The lower end of a hydraulic rotator needs a cover that does two jobs: it is the floor of a vane motor at up to 250 bar, and it houses the shaft's lower bearing. Heights below are measured down from the motor floor.

- Above: a stator ring of 131.94 diameter stands on the floor, sealed by an O-ring of 120 × 2. Ten M8 cap screws on a 136 circle come up from below into the head.
- Shaft: 58 diameter from 2.5 to 11.5 down, where a rotary glide seal 3.2 wide must run (groove floor 65.5).
- Bearing: a taper roller cup of 85 × 14, its upper face 12 down, pushed upward and sideways with up to 30 kN. It runs in grease.
- Dirt seal: 85 outside, 8 high, under the bearing.
- The shaft's collar starts 39 down and turns.

Mud and stones reach the outside.

Oil above, grease below: the glide seal sits between them, 5.5 under the floor, with 3.9 of iron on either side of its groove. The floor itself is unbroken from the shaft bore to the O-ring, so the vanes run on one plain face.

A rim 3 high and 132 inside centres the stator ring. The bearing cup presses into a bore 0.04 under its size, against a ledge 4 wide that takes the upward push. The dirt seal shares that bore, which ends 1 above the collar.

Outside, the cover tapers from 154 to a neck of 89 at the bottom. The wall is 6.5 where the cup begins and grows quickly above it; beside the dirt seal 2 to 4 is enough. The screw heads sink into counterbores, with 11 to 14 of iron above them.

Ductile iron suits the thick, round shape. Register, floor and seal groove are turned in one chucking, so they run true to each other.

The part in CadQuery (millimetres):

```python
"""Bottom cover. Its face is the motor's floor, unbroken; the bearing lies below the seal.

z points up from the cover's bottom face; the motor floor is at z = 38."""

import cadquery as cq
from math import cos, radians, sin


def polar(r, angle, about=(0, 0)):
    return about[0] + r * cos(radians(angle)), about[1] + r * sin(radians(angle))


def pattern(pcd, count, start=0):
    return [polar(pcd / 2, start + 360 * k / count) for k in range(count)]


BREAK, LEAD_IN = 1, 0.5  # chamfers on shaft ends and in bores
ROTATOR_D = 154
COVER_H = 41
REGISTER_D = 132
COVER_REGISTER = 3
COVER_FACE = COVER_H - COVER_REGISTER
LOWER_BEARING = (60, 85, 17, 14)
LOWER_SEAT = 26
CUP_LEDGE = 4
CAGE_ROOM = 1
CUP_GRIP = 0.04
NECK_D = 58
SEAL_PLAY = 0.25
GLIDE_W, GLIDE_DEPTH = 3.2, 3.75  # groove of a rotary glide seal
NECK_SEAL_Z = 32.5
FACE_SEAL_DEPTH, RING_SEAL_D, RING_SEAL_W = 1.55, 122, 2.7  # O-ring 120 x 2
TIES = 10
TIE_PCD = 136
TIE_HOLE = 9
TIE_BORE = 14
TIE_SEAT = 27


def turned(*runs):
    """A turned piece, from the (radius, z) points of its half section."""
    points = [point for run in runs for point in run]
    return cq.Workplane("XZ").polyline(points).close().revolve(360, (0, 0, 0), (0, 1, 0))


def groove(start, width, floor_d, face_d):
    return turned([(floor_d / 2, start), (face_d / 2, start), (face_d / 2, start + width), (floor_d / 2, start + width)])


def outside(d, start, end, lead=BREAK):
    return [(d / 2 - lead, start), (d / 2, start + lead), (d / 2, end - lead), (d / 2 - lead, end)]


def inside(d, start, end, lead=LEAD_IN):
    return [(d / 2 + lead, end), (d / 2, end - lead), (d / 2, start + lead), (d / 2 + lead, start)]


def cup_seat(bearing, mouth, seat, up):
    """From the mouth of a bearing's bore to the room behind its ledge; up is the way in."""
    r, behind = (bearing[1] - CUP_GRIP) / 2, seat + up * CAGE_ROOM
    return [(r + LEAD_IN, mouth), (r, mouth + up * LEAD_IN), (r, seat), (r - CUP_LEDGE, seat), (r - CUP_LEDGE, behind)]


def glide_groove(d, z):
    return z - GLIDE_W / 2, GLIDE_W, d + 2 * GLIDE_DEPTH


TIE_HOLES = pattern(TIE_PCD, TIES)
COVER_OUTSIDE = [(44.5, 0), (45.5, 1), (47, 10), (52, 15), (73, 18), (ROTATOR_D / 2, 21)] + outside(ROTATOR_D, 0, COVER_H)[2:]
COVER_INSIDE = [*inside(REGISTER_D, 0, COVER_H)[:2], (REGISTER_D / 2, COVER_FACE), *inside(NECK_D + SEAL_PLAY, LOWER_SEAT + CAGE_ROOM, COVER_FACE), *reversed(cup_seat(LOWER_BEARING, 0, LOWER_SEAT, 1))]
NECK_GROOVE = glide_groove(NECK_D, NECK_SEAL_Z)

ties = cq.Workplane("XY").pushPoints(TIE_HOLES)

result = (
    turned(COVER_OUTSIDE, COVER_INSIDE)
    .cut(groove(*NECK_GROOVE, NECK_D - 1))
    .cut(groove(COVER_FACE - FACE_SEAL_DEPTH, FACE_SEAL_DEPTH, RING_SEAL_D - RING_SEAL_W, RING_SEAL_D + RING_SEAL_W))
    .cut(ties.circle(TIE_HOLE / 2).extrude(COVER_H))
    .cut(cq.Workplane("XY").pushPoints(TIE_HOLES).circle(TIE_BORE / 2).extrude(TIE_SEAT))
)
```
